Satellite and radio antennas on our drone must look over its hood, which rises about 50 mm above their mounting face. We need a short mast that serves three antennas and, on a fourth arm, a compass.

Datum: centre of the foot. The face below has an 8 mm cable hole there and two M3 threads at 8 mm radius, at 90° and 250°. The lead must pass with its plug already on, so the mast can't be turned as it is fitted.

On top goes either of two things. One is an antenna jack with a 16 x 5.7 mm flange, 1.65 mm thick, and M2.5 screws at 6.1 mm radius, at 0° and 180°; the antenna above it is 22 mm across. The other is a 30 mm compass with the same screws and a 5.8 mm peg at 8 mm radius, at 90°, 6.4 mm long. Nothing magnetic, please. Rain and knocks in transport. 800 a year.

One mast for both uses means one part to make and stock. I turn it from 6061, which is not magnetic, 25 mm across and 43 mm high. The antenna's foot is then some 8 mm below the hood's crown, and most of its length stands above it.

An 8 mm bore passes the plug. The two M3 screws go down inside the mast, through 6 mm counterbores that end 5 mm above the foot, so it is fixed without turning. Their uneven angles let it go on one way only.

A recess in the top, 20 mm across and 3.2 mm deep, sinks the jack's flange and screw heads. Its floor has the two M2.5 threads, 5 mm deep.

The compass covers the recess and uses the same threads. Its peg drops into the counterbore at 90°, which fixes its direction. The counterbores leave 1.5 mm of wall outside and 1 mm to the bore, enough for so light a load.

CAD program (FreeCAD, mm):

```python
"""Antenna mast. It is screwed down without turning. Its recess takes an SMA jack, or its top the compass, and their plugs pass its bore."""

import math
import FreeCAD as App
import Part
from FreeCAD import Vector

CLEAR, HEAD_ROOM = {2.5: 2.9, 3: 3.4, 4: 4.5, 5: 5.5}, 6  # clearance holes, and the counterbore of M3
PITCH = {2.5: 0.45, 3: 0.5, 4: 0.7, 5: 0.8, 6: 1, 8: 1.25}
MAST_BORE = 8
MAST_SCREW_R, MAST_SCREW_ANGLES = 8, [90, 250]  # uneven, so that a mast goes on one way only
JACK_SCREW_R = 6.1
JACK_TAP = 5
JACK_ROOM = 3.2
MAST_D = 25
MAST_H = 43
MAST_GRIP = 5
MAST_RECESS = 20


def ring(radius, angles):
    return [(radius * math.cos(math.radians(a)), radius * math.sin(math.radians(a))) for a in angles]


def drill(shape, points, d, depth):
    """Holes in the shape, down from the points."""
    return shape.cut([Part.makeCylinder(d / 2, depth, Vector(x, y, z - depth)) for x, y, z in points])


def tap(shape, points, d, depth):
    """Blind tapped holes: the core runs three pitches deeper than the thread."""
    shape = drill(shape, points, d, depth)
    return drill(shape, points, d - PITCH[d], depth + 3 * PITCH[d])


def at_height(points, z):
    return [(p[0], p[1], z) for p in points]


def round_part(profile):
    """A solid turned about z from corners (radius, z)."""
    points = [Vector(0, r, z) for r, z in profile]
    face = Part.Face(Part.makePolygon(points + points[:1]))
    return face.revolve(Vector(0, 0, 0), Vector(0, 0, 1), 360)


MAST_SCREWS, JACK_SCREWS = ring(MAST_SCREW_R, MAST_SCREW_ANGLES), ring(JACK_SCREW_R, [0, 180])
MAST = [(MAST_D / 2 - 0.5, 0), (MAST_D / 2, 0.5), (MAST_D / 2, MAST_H - 1), (MAST_D / 2 - 1, MAST_H)]
MAST_SEAT = MAST_H - JACK_ROOM

mast = round_part([
    (MAST_BORE / 2, 0),
    *MAST,
    (MAST_RECESS / 2, MAST_H),
    (MAST_RECESS / 2, MAST_SEAT),
    (MAST_BORE / 2, MAST_SEAT),
])
mast = drill(mast, at_height(MAST_SCREWS, MAST_H), HEAD_ROOM, MAST_H - MAST_GRIP)
mast = drill(mast, at_height(MAST_SCREWS, MAST_GRIP), CLEAR[3], MAST_GRIP)
mast = tap(mast, at_height(JACK_SCREWS, MAST_SEAT), 2.5, JACK_TAP)

result = mast
Part.show(result)
```
